The elbow body of a heavy robot arm, 500 a year. Datum: elbow axis and the arm's middle plane; sizes in mm.

- Elbow gearbox, right side, face at 140: spigot 300 × 42 deep, 24 M12 on 335. Peak 14,000 N m. It runs in oil.
- Its motor, left side, face at 68: pilot 180, four M12 on 215.
- The forearm's line runs 55 below the axis. Its front joint is 555 ahead: pilot 124, twelve M10 on 160.
- On that line, 125 behind, sits a drive cartridge, 94 outside, six M6 on 108. Belt shafts 159.5 above and below it run in 32 × 9 bearings.
- A motor plate, 176 × 504, closes the rear at 195.
- On top stand a hose rail, with feet 235 ahead at 102 above the axis and 165 behind at 198, and a supply plate, 330 ahead at 84. Each foot takes two M8, 44 apart. On the left a hose clamp, 10 ahead and 218 below, takes two M8, 112 apart, and a plug closes a hand hole of 70, 408 ahead.
- Two buffers, 63 across and 45 high with M12 studs, stand 153 to the right. They take 63 kN from a lug 60 wide at radius 222, just beyond -119° and +155°; 0° is straight behind the axis, and + turns downward.

Belts stay dry, and must be tensioned from the left with the motors on. It hangs far out, so weight counts.

Gearbox, motor, drive line and belts meet here at right angles, so one cored casting replaces many joints. A356 aluminium, aged to T6, keeps the weight down.

Forward it is a tube 232 mm across with 12 mm walls. Even the full 14 kN m there gives only about 32 MPa. Toward the rear it grows into a tall box for the row of motors.

A 20 mm bulkhead carries the drive cartridge and both belt shafts, and forms the front of the belt room. The gearbox has its own oil room with a seal bore toward the motor. Its 24 M12 screws, tightened as grade 8.8, hold about 25 kN m by friction.

Two windows of 70 × 38 mm on the left reach the belts, under one flush cover seat. The buffer blocks are 54 mm deep and braced on the side where the lug passes over. Milling comes from four sides, and the holes are drilled in a jig.

CAD program (CadQuery, mm):

```python
"""Arm housing. The origin lies on the elbow axis (A3) in the arm's middle plane; the forearm points to -x, the right side looks to +y, and z is up.
A4 and A5 are the wrist axes that the two belts drive."""

import math
import cadquery as cq

DROP = 55  # the forearm's line lies this far under the elbow
A3_RANGE = (-119, 155)
STOCK = 3  # left on castings where they are machined
FIT = 0.02
PLAY = 0.06  # clearance of a sliding fit
X, Y, Z = cq.Vector(1, 0, 0), cq.Vector(0, 1, 0), cq.Vector(0, 0, 1)
XY, YZ = cq.Plane.named("XY"), cq.Plane.named("YZ")
PITCH = {5: 0.8, 6: 1, 8: 1.25, 10: 1.5, 12: 1.75}


def facing(origin, up, x=None):
    """A work plane at origin that looks along up."""
    if x is None:
        x = Y if abs(up.x) > 0.9 else X
    return cq.Plane(origin, x, up)


def raised(plane, height, x=0, y=0):
    """The plane moved along its normal, and to (x, y) in itself."""
    return cq.Plane(plane.toWorldCoords((x, y, height)), plane.xDir, plane.zDir)


def polar(r, degrees):
    return r * math.cos(math.radians(degrees)), r * math.sin(math.radians(degrees))


def ring_of(circle, count):
    """Points on a pitch circle, half a step off the x axis."""
    return [polar(circle / 2, 360 * (k + 0.5) / count) for k in range(count)]


def corners(width, height, x=0, y=0, r=0):
    return [(x + i * width / 2, y + j * height / 2, r) for i, j in ((-1, -1), (1, -1), (1, 1), (-1, 1))]


def contour(points, plane=XY):
    """A closed wire through corners (x, y) or (x, y, radius)."""
    turns = []
    for before, here, after in zip([points[-1], *points], points, [*points[1:], points[0]]):
        p = cq.Vector(*here[:2])
        r = here[2] if len(here) > 2 else 0
        if not r:
            turns.append((p,))
            continue
        u, v = (cq.Vector(*before[:2]) - p).normalized(), (cq.Vector(*after[:2]) - p).normalized()
        half = u.getAngle(v) / 2
        turns.append((p + u * (r / math.tan(half)), p + (u + v).normalized() * (r / math.sin(half) - r), p + v * (r / math.tan(half))))
    wire = cq.Workplane(plane).moveTo(turns[0][0].x, turns[0][0].y)
    for turn, following in zip(turns, [*turns[1:], turns[0]]):
        if len(turn) == 3:
            wire = wire.threePointArc(turn[1], turn[2])
        if (following[0] - turn[-1]).Length > 1e-6:
            wire = wire.lineTo(following[0].x, following[0].y)
    return wire.close()


def slab(outline, low, high, plane=XY):
    """The outline drawn out from low to high."""
    return contour(outline, raised(plane, low)).extrude(high - low)


def turned(profile, plane):
    """A half section (r, z) turned about the plane's normal."""
    section = cq.Plane(plane.origin, plane.xDir, plane.yDir * -1)
    return contour(profile, section).revolve(360, (0, 0, 0), (0, 1, 0))


def rounds(d, low, high, plane, at=((0, 0),)):
    return cq.Workplane(raised(plane, low)).pushPoints(list(at)).circle(d / 2).extrude(high - low)


def eased(rows, count):
    """Rows at even steps, on curves through the given ones that never overshoot them."""
    steps = [b[0] - a[0] for a, b in zip(rows, rows[1:])]
    rates = [[(v - u) / h for u, v in zip(a, b)] for a, b, h in zip(rows, rows[1:], steps)]
    slopes = [rates[0], *([2 * p * q / (p + q) if p * q > 0 else 0 for p, q in zip(a, b)] for a, b in zip(rates, rates[1:])), rates[-1]]
    out = []
    for i in range(count):
        s = rows[0][0] + i * sum(steps) / (count - 1)
        k = min(sum(r[0] <= s for r in rows), len(steps)) - 1
        t, h = (s - rows[k][0]) / steps[k], steps[k]
        out.append([(1 + 2 * t) * (1 - t) ** 2 * a + t * (1 - t) ** 2 * h * p + t * t * (3 - 2 * t) * b + t * t * (t - 1) * h * q
                    for a, b, p, q in zip(rows[k], rows[k + 1], slopes[k], slopes[k + 1])])
    return out


def flowing(rows, plane, wall=0, count=8):
    """A smooth body along the plane's normal through rows (place, u0, u1, v0, v1, corner radius); with a wall, the room in it."""
    wires = [contour(corners(u1 - u0 - 2 * wall, v1 - v0 - 2 * wall, (u0 + u1) / 2, (v0 + v1) / 2, r - wall), raised(plane, s)).val()
             for s, u0, u1, v0, v1, r in eased(rows, count)]
    return cq.Workplane(obj=cq.Solid.makeLoft(wires))


LEAD_IN, LEAD_IN_ANGLE = 1.5, 30


def seat(plane, d, high, inner=0, mouth=0):
    """The cutters of a round seat; mouth is the height of its lead-in."""
    a, r = inner / 2, d / 2
    tools = [turned([(a, 0), (r, 0), (r, high), (a, high)], plane)]
    if mouth:
        flare = math.tan(math.radians(LEAD_IN_ANGLE))
        tools.append(turned([(r - flare, mouth - LEAD_IN - 1), (r + (LEAD_IN + 1) * flare, mouth + 1), (r - flare, mouth + 1)], plane))
    return tools


def flat(plane, long, wide, high):
    return [slab(corners(long, wide, r=min(10, wide / 2)), 0, high, plane)]


def side_face(plane, up, wide, below, above):
    """A seat on the plane, made by the side of a cutter of 20 that comes from up."""
    return flat(facing(plane.origin + plane.zDir * 10 - up * below, up, up.cross(plane.zDir)), wide + 20, 20, below + above)


def drilled(plane, points, d, depth):
    return [rounds(d, -depth, 0.5, plane, points)]


def tapped(plane, points, m, depth, pitch=None):
    """Threaded holes, with the core drilled two pitches deeper."""
    pitch = pitch or PITCH[m]
    return [*drilled(plane, points, m, depth), rounds(m - pitch, -depth - 2 * pitch, 0, plane, points)]


def bolted(plane, bolts, depth):
    """Threads for bolts (m, circle, count)."""
    m, circle, count = bolts
    return tapped(plane, ring_of(circle, count), m, depth)


A3_FLANGE, A3_SPIGOT, A3_SUNK = 370, 300, 42
A3_CASE_BOLTS = (12, 335, 24)
PILOT_HIGH = 5
CASE_NOTCH = 13  # along a reducer's case
PINION_HUB = 45
PLUG_M = 16
PLUG_PITCH = 1.5
PLUG_LONG = 12
MOTOR_SPIGOT, MOTOR_BOLTS = 180, (12, 215, 4)
PIN_D, PIN_PRESSED = 8, 12
B6002_OUTER, B6002_WIDE = 32, 9
BELT_PITCH = 5
BELT_TOOTH = 1.2


def belt_seat(teeth):
    return teeth * BELT_PITCH / (2 * math.pi) - 0.6


IDLER_D = 40
IDLER_THROW = 4
IDLER_FOOT = 1
IDLER_BOSS = 24


def idler_centre(length, teeth, span, along, side):
    slack = length - teeth * BELT_PITCH - 2 * span
    lift = math.sqrt(2 * slack * along * (span - along) / span)
    return along, side * round(belt_seat(teeth) - BELT_TOOTH + lift - IDLER_D / 2)


def idler_seat(run, place):
    """Under the idler's screw; the eccentric points along the belt, in the middle of its throw."""
    along, across = idler_centre(*run)
    return raised(place, -IDLER_FOOT, along - IDLER_THROW, across)


BUFFER_HIGH, BUFFER_M, BUFFER_STUD = 45, 12, 18
A3_BLOCK = 54
LUG_WIDE = 60
OVERRUN = 2


def buffer_plane(radius, y, limit, way):
    """The seat of a buffer that a lug, turning about an axis along y, meets just beyond the angle limit (from +x to +z)."""
    out, on = [cq.Vector(u, 0, v) for u, v in (polar(1, limit + way * OVERRUN), polar(1, limit + way * (OVERRUN + 90)))]
    return facing(cq.Vector(0, y, 0) + out * radius + on * (LUG_WIDE / 2 + BUFFER_HIGH), on * -1, out)


CLAMP_SCREWS = [(0, -56), (0, 56)]
SEAL_D, SEAL_WIDE = 62, 8  # shaft seal 45 x 62 x 8
A3_FACE = 140
A3_STOP_R, A3_STOP_Y = 222, A3_FACE + CASE_NOTCH
ARM_FRONT = -555
ARM_REAR = 195
ARM_D, ARM_WALL = 232, 12
FIN_ROWS = [(-400, -60, 60, -150, 40, 40), (-250, -72, 72, -180, 88, 44), (-80, -80, 80, -222, 142, 42), (80, -84, 84, -272, 178, 32), (ARM_REAR + STOCK, -88, 88, -306, 198, 24)]  # x, left, right, low, high, corner
WRIST_LINE = facing((0, 0, -DROP), X)
MOTOR_PITCH = 159.5
REAR_TEETH = 48
A4_BELT = 148  # where the pulley's teeth begin, along the arm
REAR_RUN = (560, REAR_TEETH, MOTOR_PITCH, MOTOR_PITCH / 2, -1)  # length, teeth, span, along, side
A4_IDLER = idler_seat(REAR_RUN, facing((A4_BELT, 0, -DROP), X, Z * -1))
SIDE_SEAT, SIDE_COVER, SIDE_WINDOW = facing((165, -85, -DROP), Y * -1, Z), (264, 54, 3), (70, 38)
SIDE_SCREWS = [(s * u, 0) for s in (-1, 1) for u in (32, 124)]
A3_MOTOR, A3_CASE = facing((0, -68, 0), Y * -1), facing((0, A3_FACE, 0), Y)
BULKHEAD, A3_SEAL = (105, 125), 66
A3_PLUG = facing((0, 86, 187), Z)  # the arm is turned over to drain it
JOINT_BOLTS, JOINT_PILOT = (10, 160, 12), 124
PLATE_SCREWS = [(s * 77, z) for s in (-1, 1) for z in (-160, 0, 160)] + [(s * 40, z) for s in (-1, 1) for z in (-238, 241)]
PLATE_DOWELS = [(s * 78, s * 190) for s in (-1, 1)]
A3_BUFFERS = [buffer_plane(A3_STOP_R, A3_STOP_Y, -limit, way) for limit, way in zip(A3_RANGE, (1, -1))]
A3_BUTTRESS = 70  # it braces each buffer's block on the side of the lug, which passes over it
RAIL_FEET, RAIL_SCREWS = [(-235, 102), (165, 198)], [(0, -22), (0, 22)]
ARM_CAP = raised(facing((-408, -112, -38), cq.Vector(0, -0.98, 0.2).normalized()), 10)
CLAMP_ALONG, CLAMP_UP = polar(1, -20)
ARM_CLAMP = facing((-10, -100, -218), Y * -1, cq.Vector(CLAMP_ALONG, 0, CLAMP_UP))
SUPPLY_PAD = facing((-330, 0, 84), Z)
SLEEVE_OUTER, SLEEVE_FLANGE, SLEEVE_BOLTS = 94, 122, (6, 108, 6)  # a bearing cartridge along its shaft
SLEEVE_DEEP = 32
PULLEY_SHAFT_SEAT = BULKHEAD[1] - B6002_WIDE
ARM_NOSE = facing((ARM_FRONT, 0, -DROP), X * -1)
SLEEVE_FACE, PLATE_FACE = raised(WRIST_LINE, BULKHEAD[1]), raised(WRIST_LINE, ARM_REAR)


def arm_seats():
    tools = [
        # A3 reducer
        *seat(A3_CASE, A3_FLANGE + 6, STOCK + 1, A3_SPIGOT - 30),
        *seat(raised(A3_CASE, -A3_SUNK - 1), A3_SPIGOT + PLAY, A3_SUNK + 2, A3_SPIGOT - 70, A3_SUNK + 1),
        # A3 motor
        *seat(A3_MOTOR, 260, STOCK + 1, MOTOR_SPIGOT - 30),
        *seat(raised(A3_MOTOR, -PILOT_HIGH), MOTOR_SPIGOT + PLAY, PILOT_HIGH + STOCK + 1),
        # shaft seal
        *seat(raised(A3_CASE, -A3_SEAL - SEAL_WIDE), SEAL_D, SEAL_WIDE + 1, 0, SEAL_WIDE),
        # extension
        *seat(ARM_NOSE, ARM_D + 20, STOCK + 1, JOINT_PILOT - 30),
        *seat(raised(ARM_NOSE, -PILOT_HIGH - 1), JOINT_PILOT + PLAY, PILOT_HIGH + STOCK + 2, 70),
        # motor plate
        *flat(facing((ARM_REAR, 0, -DROP), X, Z), 540, 200, STOCK + 1),
        # side cover
        *flat(SIDE_SEAT, SIDE_COVER[0] + 2, SIDE_COVER[1] + 2, SIDE_COVER[2] + 1),
    ]
    for s in (-1, 1):  # belt windows
        tools += flat(raised(SIDE_SEAT, -20, s * MOTOR_PITCH / 2), *SIDE_WINDOW, 21)
    tools += side_face(A3_PLUG, Y, 36, 19, 19)
    tools += seat(A4_IDLER, IDLER_BOSS + 6, STOCK + 1)
    # drive sleeve
    tools += seat(SLEEVE_FACE, SLEEVE_FLANGE + 1.5, STOCK + 1, SLEEVE_OUTER - 30)
    tools += seat(raised(SLEEVE_FACE, -SLEEVE_DEEP), SLEEVE_OUTER + PLAY, SLEEVE_DEEP + STOCK + 1)
    for s in (-1, 1):  # pulley shaft bearings
        tools += seat(facing((PULLEY_SHAFT_SEAT, 0, s * MOTOR_PITCH - DROP), X), B6002_OUTER - FIT, B6002_WIDE + STOCK + 1)
    return tools


def arm_holes():
    tools = [
        *bolted(A3_CASE, A3_CASE_BOLTS, 24),
        *bolted(A3_MOTOR, MOTOR_BOLTS, 20),
        *bolted(ARM_NOSE, JOINT_BOLTS, 22),
        *tapped(PLATE_FACE, PLATE_SCREWS, 8, 20),
        *bolted(SLEEVE_FACE, SLEEVE_BOLTS, 14),
        *drilled(raised(WRIST_LINE, PULLEY_SHAFT_SEAT), [(0, -MOTOR_PITCH), (0, MOTOR_PITCH)], 25, 14),  # shaft room
        *drilled(PLATE_FACE, PLATE_DOWELS, PIN_D, PIN_PRESSED + 3),
    ]
    for x, z in RAIL_FEET:
        tools += tapped(facing((x, 0, z), Z), RAIL_SCREWS, 8, 16)
    tools += tapped(SUPPLY_PAD, RAIL_SCREWS, 8, 18)
    tools += tapped(ARM_CLAMP, CLAMP_SCREWS, 8, 16)
    tools += drilled(ARM_CAP, [(0, 0)], 70, 34)  # hand hole
    tools += tapped(A4_IDLER, [(0, 0)], 8, 16)
    tools += tapped(SIDE_SEAT, SIDE_SCREWS, 5, 11)
    # the thread for a plug, and the way on through a wall
    tools += tapped(A3_PLUG, [(0, 0)], PLUG_M, PLUG_LONG + 2, PLUG_PITCH)
    tools += drilled(A3_PLUG, [(0, 0)], 12, 75)
    for p in A3_BUFFERS:
        tools += tapped(p, [(0, 0)], BUFFER_M, BUFFER_STUD + 3)
    return tools


def arm_casting():
    r, elbow = ARM_D / 2, facing((0, 0, 0), Y)
    room = (
        flowing(FIN_ROWS[:-1] + [(ARM_REAR + 10, *FIN_ROWS[-1][1:])], YZ, ARM_WALL + 7)
        .union(turned([(0, ARM_FRONT + 30), (r - ARM_WALL, ARM_FRONT + 30, 12), (r - ARM_WALL + 2, -250, 900), (r - ARM_WALL - 10, -20, 300), (40, 120), (0, 120)], WRIST_LINE))
        .cut(slab(corners(BULKHEAD[1] + STOCK - BULKHEAD[0], 300, (sum(BULKHEAD) + STOCK) / 2), -400, 400))
        .cut(turned([(0, -130), (139, -130), (139, -64), (122, -62), (122, -42, 6), (0, -42)], elbow))
        .cut(turned([(0, 58), (60, 58), (70, 64), (128, 64), (190, 90), (190, 150), (0, 150)], elbow))
    )
    arm = (
        flowing(FIN_ROWS, YZ)
        .union(turned([(0, ARM_FRONT - STOCK), (r, ARM_FRONT - STOCK), (r + 2, -250, 900), (r - 8, -10, 300), (70, 130), (0, 130)], WRIST_LINE))
        .union(turned([(0, -76), (137, -76, 3), (141, -40), (141, 40), (166, 66, 30), (184, 108, 10), (184, A3_FACE + STOCK), (0, A3_FACE + STOCK)], elbow))
        .union(rounds(104, -22, 0, ARM_CAP))
        .union(rounds(34, -45, STOCK, A3_PLUG))
        .union(slab(corners(*SIDE_COVER[:2], r=9), -10, SIDE_COVER[2], SIDE_SEAT))
        .union(slab(corners(44, 140, r=16), -50, 0, ARM_CLAMP))
        .union(cq.Workplane(raised(WRIST_LINE, ARM_FRONT + 9)).pushPoints(ring_of(ARM_D - 5, 20)).sphere(6))
    )
    for x, z in (*RAIL_FEET, (SUPPLY_PAD.origin.x, SUPPLY_PAD.origin.z)):
        arm = arm.union(slab(corners(46, 76, x, 0, 12), z - 32, z))
    for p in A3_BUFFERS:
        s = p.yDir.y
        arm = arm.union(slab([(-100, -98 * s), (-30, -98 * s), (32, -44 * s), (32, 30 * s, 20), (-32, 30 * s, 20), (-32, -16 * s), (-100, -16 * s)], -A3_BLOCK, 0, p))
        buttress = [contour([(-100, -98 * s), (u - 62, -98 * s), (u, -44 * s), (u, -35 * s), (-100, -35 * s)], raised(p, z)).val()
                    for z, u in ((0, 32), (A3_BUTTRESS, -26))]
        arm = arm.union(cq.Workplane(obj=cq.Solid.makeLoft(buttress, True)))
    rs = A3_SPIGOT / 2 - STOCK
    return (
        arm.cut(room)
        .union(rounds(IDLER_BOSS, BULKHEAD[1] - A4_IDLER.origin.x, STOCK, A4_IDLER))
        .cut(rounds(262, STOCK, 70, A3_MOTOR))  # the A3 motor sits in a dish
        .cut(turned([(0, 10), (rs, 10), (rs, STOCK - A3_SUNK - 1), (120, STOCK - A3_SUNK - 1), (114, -A3_SEAL, 4), (0, -A3_SEAL)], A3_CASE))
        .cut(rounds(PINION_HUB + 7, -100, 100, elbow))
        .cut(rounds(100, ARM_FRONT - 10, ARM_FRONT + 40, WRIST_LINE))
        .cut(rounds(SLEEVE_OUTER - 2 * STOCK, BULKHEAD[0] - 25, BULKHEAD[1] + 5, WRIST_LINE))
    )


def make_arm_housing():
    arm = arm_casting()
    for tool in arm_seats() + arm_holes():
        arm = arm.cut(tool)
    return arm


result = make_arm_housing()
```
